This part joins a robot's shoulder drive to its pedestal and passes on 400 N m; 1,000 are needed a year. The datum is the pedestal's rim face, 232 mm across, with a 191 mm bore 18 mm deep and seven M8 threads on a 106 mm radius at 45° steps. The eighth place, at the rear, must carry the arm's end stop, which takes 3.8 kN sideways when the motor drives into it. A steel reducer sits 4 mm above the datum: body 140 mm, flange 175 mm, twelve M6 on a 79 mm radius. Its motor housing bolts on from below, 16 mm under the datum, with four M6 on an 81.5 mm radius. The arm's hub turns 22.5 mm above the datum, and its stop block sweeps over the M8 circle at 18 mm, so only the end stop may stand in its way.

Everything here is round and concentric, so the plate is turned from C45 and then drilled. Steel also keeps the reducer centred: an aluminium bore of 140 mm would grow about 0.05 mm more than the steel body over 30 K, and the fit has only 0.02 mm.

A 190.85 mm spigot drops into the pedestal's 191 mm bore. The reducer's flange lies in a 176 mm recess with play, because its body does the centring. Under it 20 mm of steel takes the M6 threads from both sides.

The rim is 16 mm thick, 2 mm below the sweeping block. Seven counterbores, 14 mm wide and 9 mm deep, sink the M8 heads completely and leave 7 mm under them. The eighth hole is tapped through the rim without a counterbore, so that its screw's head stands up and is the stop.

The model, in CadQuery:

```python
"""Top plate. Heights are above the floor: the datum, the pedestal's rim face, is at z = 341. The rear is +y."""

import math
import cadquery as cq

EDGE_BREAK = 0.35  # the chamfer on cut edges that a hand meets
RIM_R = 116
RIM_Z = 341
PLATE_Z = 357
SPIGOT_R = 95.5
RIM_BOLT_R, HUB_BLEND = 106, 5.5
HUB_R = 90
HUB_Z = 363.5

FLANGE_D, BODY_D = 175, 140
BOLT_R, FOOT_R = 79, 81.5
MOUNT = -20  # the motor housing's flange
SHOULDER_SEAT = 345
SHOULDER_TURN = -60
PITCH = {6: 1}
CLEAR = {8: 9}


def chamfered(profile):
    """The (radius, z) corners of a round piece, from (diameter, z) corners; a third number chamfers that corner."""
    corners = []
    for k, (d, z, *size) in enumerate(profile):
        for other in (profile[k - 1], profile[(k + 1) % len(profile)]) if size else ():
            share = size[0] / math.hypot((other[0] - d) / 2, other[1] - z)
            corners.append((d + (other[0] - d) * share, z + (other[1] - z) * share))
        corners += [] if size else [(d, z)]
    return [(d / 2, z) for d, z in corners]


def turned(points):
    return cq.Workplane("XZ").polyline(points).close().revolve(360, (0, 0), (0, 1))


def tapped(places, d, depth):
    """What the drill and the tap take away at each place, along the workplane's normal."""
    core_r = (d - PITCH[d]) / 2
    end = depth + 2 * PITCH[d]
    point = core_r * math.tan(math.radians(20))
    cutter = turned([(0, 0), (d / 2, 0), (d / 2, depth), (core_r, depth), (core_r, end), (0, end + point)]).val()
    return places.eachpoint(lambda loc: cutter.moved(loc))


PLATE_UNDER = SHOULDER_SEAT + MOUNT
TOP_PLATE = [
    (BODY_D + 0.02, PLATE_UNDER, 0.5),
    (2 * SPIGOT_R - 0.15, PLATE_UNDER, 1),
    (2 * SPIGOT_R - 0.15, RIM_Z),
    (2 * RIM_R, RIM_Z, 0.5),
    (2 * RIM_R, PLATE_Z, 1),
    (2 * (HUB_R + HUB_BLEND), PLATE_Z),
    (2 * HUB_R, HUB_Z - 1.5),
    (FLANGE_D + 1, HUB_Z - 1.5, 0.5),
    (FLANGE_D + 1, SHOULDER_SEAT),
    (BODY_D + 0.02, SHOULDER_SEAT, 1),
]
SINK_D, SINK_DEPTH = 14, 9

plate_top = cq.Workplane("XY", origin=(0, 0, PLATE_Z))
reducer = cq.Workplane("YX", origin=(0, 0, SHOULDER_SEAT)).polarArray(BOLT_R, 0, 360, 12)
motor = cq.Workplane("XY", origin=(0, 0, PLATE_UNDER)).polarArray(FOOT_R, 45 + SHOULDER_TURN, 360, 4)

result = (
    turned(chamfered(TOP_PLATE))
    # the eighth place, at the rear, is the shoulder's stop
    .copyWorkplane(plate_top)
    .polarArray(RIM_BOLT_R, 135, 270, 7)
    .cboreHole(CLEAR[8], SINK_D, SINK_DEPTH)
    .edges("%CIRCLE")
    .filter(lambda e: abs(e.radius() - SINK_D / 2) < 0.01 and abs(e.Center().z - PLATE_Z) < 0.01)
    .chamfer(EDGE_BREAK)
    .copyWorkplane(plate_top)
    .pushPoints([(0, RIM_BOLT_R)])
    .hole(8)
    .cut(tapped(reducer, 6, 14))
    .cut(tapped(motor, 6, 12))
)
```
